- The moving element of a capacitance pressure cell: gas pushes from below, with vacuum above.
- Datum: the cell's axis.
- Below: an alumina plate, 19 mm across, supports and seals it outside a 15 mm circle.
- Above: an alumina plate rests on it between 14 and 15 mm diameter and is sealed to it outside that. Inside 14 mm is a clear gap of 10.4 µm, whose far side is a flat stop.
- The seals are fused at 630 °C; the plates expand 7 ppm/K.
- Wanted: 2 to 5 µm of rise at the centre at 10 mbar, elastic and repeatable.
- Overload: 1.1 bar, many times.
- The upper face needs a conducting area, reached by a contact 7.9 mm off the axis.
- 5,000 a year, in air, nitrogen, argon or oxygen.

Sealed at 630 °C between alumina plates, the disc must shrink exactly as they do, so it is alumina too. It also springs back without creep.

Thickness is the one free size, and it acts by its cube. At 0.08 mm the centre rises 3pr⁴(1−ν²)/(16Et³) = 2.2 µm at 10 mbar. At 0.05 mm it would rise about 9 µm, almost to the stop; at 0.16 mm under 0.3 µm, too little to read well.

At 1.1 bar it lies against the stop, and I estimate 142 MPa of bending at the rim, still to be tested.

The shape is a plain disc, 19 mm across like the plates. It is tape-cast, which suits thin flat ceramic, then fired and lapped to thickness. Sputtered gold on the upper face makes the electrode and a track out to the contact.

The model, in CadQuery:

```python
"""Diaphragm. The middle of its upper face is gilded as the moving electrode, with one track out to the contact."""

import cadquery as cq

CELL_D = 19
DIAPHRAGM_T = 0.08

result = cq.Workplane("XY").circle(CELL_D / 2).extrude(DIAPHRAGM_T)
```
